- Joins a stepper motor to the end plate of a linear stage and encloses the shaft coupling.
- Datum: foot plane z 0 on the screw's axis, towards the motor.
- Plate: recess 86 across, 2 deep; four M5 threads on a 59 circle at 45°; a 5 mm dowel, 5 proud, 29.5 below the axis.
- Inside the foot: a bearing retainer 48 across, to z 9, its screw heads to z 13.
- Coupling: 40 across, z 31 to 97; its jaws meet between z 57 and 71. The motor goes on last with its half attached, and the fitter must see the jaws engage.
- Motor: NEMA 34, face at z 103, pilot 73 × 1.6, M6 screws on a 69.6 square reaching 12 mm in.
- Load: 7 N m, and a 4 kg motor overhanging by 128 mm.
- Mounting surface 48 below the axis.
- 400 a year.

Shaft alignment rests on two pilots, so this is a turned part: thick 6061 tube, with the motor flange then milled to 86 mm square. The flange stays 5 mm above the mounting surface.

At the foot an 85.94 mm collar enters the plate's recess. The four M5 screws sit inside the housing, on a 10 mm floor. Their 8.5 mm heads reach out to 33.75 mm radius, which sets the 69 mm bore: a driver goes straight down it before the motor is fitted. The floor's 49 mm opening clears the retainer.

With an 82 mm outside the wall is 6.5 mm, ample for 7 N m and a 4 kg motor. The M6 threads lie in the flange's corners, outside the barrel, and go through its full 20 mm.

The motor's pilot seat is 2.5 mm deep for a 1.6 mm pilot, so the faces meet first. A 10 mm sight hole at z 68 looks onto the jaws.

CAD program (FreeCAD, mm):

```python
"""Coupling housing. The foot, with its pilot, is z = 0; the motor's face is z = HOUSING_L. As mounted, +y is up."""

import math
import FreeCAD as App
import Part
from FreeCAD import Vector

CLEAR = {3: 3.4, 4: 4.5, 5: 5.5, 6: 6.6, 8: 9.0}
LEAD_IN = 0.5
EDGE_BREAK = 0.3  # on cut edges that a hand meets
DOWEL_D = 5
DOWEL_SOCKET = 6
DOWEL_DRILL = 4.8
PLATE_T = 22
PILOT_D, PILOT_DEPTH = 86, 2
SLIP = 0.06  # a pilot's play
HOUSING_L, HOUSING_D, COLLAR_L, FLANGE_T, FLANGE_CORNER = 103, 82, 3, 20, 6
HOUSING_BORE = 69
FOOT_T = 10
FOOT_BORE = 49
HOUSING_PCD = 59
SIGHT_D = 10
HOUSING_Y = -PLATE_T + PILOT_DEPTH
MOTOR_Y = HOUSING_Y - HOUSING_L
MOTOR_W = 86
MOTOR_GRID = 69.6
MOTOR_PILOT = 73
MOTOR_RECESS = 2.5
SHAFT_L = 32
HUB_L = 26
MOTOR_HUB_Y = MOTOR_Y + SHAFT_L - HUB_L
SIGHT_Z = HOUSING_Y - MOTOR_HUB_Y - HUB_L - 3
UP, DOWN = Vector(0, 0, 1), Vector(0, 0, -1)


def diagonal(pcd):
    """Four places on a circle, at 45 degrees."""
    return [(pcd / 2 * math.cos(math.radians(a)), pcd / 2 * math.sin(math.radians(a))) for a in (45, 135, 225, 315)]


def blind(d, depth, mouth, into):
    return [Part.makeCylinder(d / 2, depth, mouth, into)]


def seat(d, depth, mouth, into):
    """A bore with a lead-in chamfer."""
    return blind(d, depth, mouth, into) + [Part.makeCone(d / 2 + LEAD_IN, d / 2, LEAD_IN, mouth, into)]


def dowel_hole(depth, mouth, into):
    return blind(DOWEL_DRILL, depth + 2, mouth, into) + seat(DOWEL_D, depth, mouth, into)


def turned(corners):
    """Revolves (radius, z) corners about z."""
    points = [Vector(r, 0, z) for r, z in corners]
    face = Part.Face(Part.makePolygon(points + points[:1]))
    return face.revolve(Vector(0, 0, 0), UP, 360)


pilot, neck = (PILOT_D - SLIP) / 2, HOUSING_L - FLANGE_T
body = turned([(0, 0), (pilot - LEAD_IN, 0), (pilot, LEAD_IN), (pilot, COLLAR_L - EDGE_BREAK), (pilot - EDGE_BREAK, COLLAR_L),
               (HOUSING_D / 2, COLLAR_L), (HOUSING_D / 2, neck), (0, neck)])

flange = Part.makeBox(MOTOR_W, MOTOR_W, FLANGE_T, Vector(-MOTOR_W / 2, -MOTOR_W / 2, neck))
flange = flange.makeFillet(FLANGE_CORNER, [e for e in flange.Edges if e.BoundBox.ZLength > 1])
flange = flange.makeChamfer(EDGE_BREAK, [e for e in flange.Edges if e.BoundBox.ZLength < 1])
housing = body.fuse(flange).removeSplitter()

top = Vector(0, 0, HOUSING_L)
cuts = seat(MOTOR_PILOT + SLIP, MOTOR_RECESS, top, DOWN)  # NEMA 34 pilot
cuts += blind(HOUSING_BORE, HOUSING_L - FOOT_T, top, DOWN)
cuts += blind(FOOT_BORE, HOUSING_L, top, DOWN)
for x in (-MOTOR_GRID / 2, MOTOR_GRID / 2):
    for y in (-MOTOR_GRID / 2, MOTOR_GRID / 2):
        cuts += blind(6, FLANGE_T, Vector(x, y, HOUSING_L), DOWN)
for x, y in diagonal(HOUSING_PCD):
    cuts += blind(CLEAR[5], FOOT_T, Vector(x, y, FOOT_T), DOWN)
cuts += dowel_hole(DOWEL_SOCKET, Vector(0, -HOUSING_PCD / 2, 0), UP)
# A sight hole, through which the coupling's jaws are seen to go home
cuts += seat(SIGHT_D, HOUSING_D / 2, Vector(-HOUSING_D / 2, 0, SIGHT_Z), Vector(1, 0, 0))

for tool in cuts:
    housing = housing.cut(tool)

result = housing.removeSplitter()
Part.show(result)
```
